Each metering pump is driven by a geared servo through a coupling. One bracket holds all three in line on a steel shelf. With two pumps a machine, 120 are needed a year.

All sizes in mm, from the common horizontal axis.
- Gearbox: 60 square, 40 pilot, four M5 threads on a 52 circle at its corners, shaft 35 long.
- Pump: 66 square, 22 pilot, four M6 screws on a 52 circle, on its upright and level centre lines, that come through the pump from outside. Its shaft is 38 long.
- The coupling is 30 in diameter and 35 long, and its clamp screws must be reached after assembly. The shafts must not touch.
- Shelf: 8 thick, two 6.6 holes 50 apart, square to the axis, with screws from below.
- Torque between gearbox and pump: up to 12.2 N m. The whole unit weighs about 5 kg.
- Jaw coupling, so the shafts must be well in line.

A short piece of square tube already has what this job needs: two parallel walls, a foot and two open sides. I use S235 tube, 80 x 80 x 6 mm, sawn 80 long and laid across the axis.

The gearbox goes on one wall and the pump on the opposite one. Across 80 mm the two shafts leave 80 - 35 - 38 = 7 mm between them. The open sides give access to the coupling. The axis is 40 mm above the shelf, so the pump's body clears it by 7 mm.

Both pilots are bored in one set-up, which centres the shafts without adjustment. Their angle comes from the walls' outer faces, and rolled tube is not true enough for that: 0.5 mm across the gearbox's 60 mm moves the end of its shaft by 0.3 mm, too much for a jaw coupling. So the pump's face is milled first, and the tube then lies on it while the gearbox's face is milled and both pilots are bored. Half a millimetre off each face still leaves 5.5 mm of wall and 6 mm between the shafts. The gearbox screws sit inside the tube, so four 9 mm holes in the pump's wall let a key through to them before the pump goes on.

The wall, 5.5 mm at the pump once milled and 6 mm at the foot, takes M6 threads for both. The torque closes through the tube and never reaches the shelf.

The open sides also leave the turning coupling within reach of fingers, and 12.2 N m is about 800 N at its rim. So the top wall has two M5 threads, 50 mm apart and straight above those of the foot, for a guard that comes off with a key. The guard is a part of its own. I ask its designer for a U of 1.5 mm sheet, 81 mm wide and 78 mm deep inside and 78 mm long, with two 5.5 mm holes for M5 x 10 button screws. It covers the top and both open sides, and ends 2 mm above the shelf. The pump must not run without it.

The model, in CadQuery:

```python
"""Pump bracket. The common axis is drawn along Z, with the origin midway between the two walls: gearbox at -Z, pump at +Z, foot at -Y."""

import cadquery as cq

CLEAR = {3: 3.4, 4: 4.5, 5: 5.5, 6: 6.6, 8: 9}
REDUCER_PILOT = 40
REDUCER_PCD = 52
BRACKET = 80
BRACKET_T = 6
PUMP_HOLE = 26
BRACKET_HOLE = 25
PUMP_PILOT = 22

half = BRACKET / 2
inner = BRACKET - 2 * BRACKET_T
foot_points = [(-BRACKET_HOLE, 0), (BRACKET_HOLE, 0)]

# Each wall's holes are drilled along the negative normal of its plane
gearbox_wall = cq.Workplane("XY", origin=(0, 0, -half + BRACKET_T))
pump_wall = cq.Workplane("XY", origin=(0, 0, half))
foot = cq.Workplane("XZ", origin=(0, -half, 0))
guard_wall = cq.Workplane("XZ", origin=(0, half - BRACKET_T, 0))

bore = cq.Workplane("XY").box(BRACKET, inner, inner).edges("|X").fillet(BRACKET_T / 2)

piece = (
    cq.Workplane("XY")
    .box(BRACKET, BRACKET, BRACKET)
    .edges("|X")
    .fillet(1.5 * BRACKET_T)
    .cut(bore)
)

piece = (
    piece.copyWorkplane(gearbox_wall)
    .pushPoints([(0, 0)])
    .hole(REDUCER_PILOT, BRACKET_T)
    .copyWorkplane(gearbox_wall)
    .polarArray(REDUCER_PCD / 2, 45, 360, 4)
    .hole(CLEAR[5], BRACKET_T)
)

piece = (
    piece.copyWorkplane(pump_wall)
    .polarArray(REDUCER_PCD / 2, 45, 360, 4)
    .hole(9, BRACKET_T)
    .copyWorkplane(pump_wall)
    .pushPoints([(0, 0)])
    .hole(PUMP_PILOT, BRACKET_T)
    .copyWorkplane(pump_wall)
    .polarArray(PUMP_HOLE, 0, 360, 4)
    .hole(6, BRACKET_T)
)

piece = (
    piece.copyWorkplane(foot)
    .pushPoints(foot_points)
    .hole(6, BRACKET_T)
    .copyWorkplane(guard_wall)
    .pushPoints(foot_points)
    .hole(5, BRACKET_T)  # M5 threads for the coupling's guard
)

result = piece
```
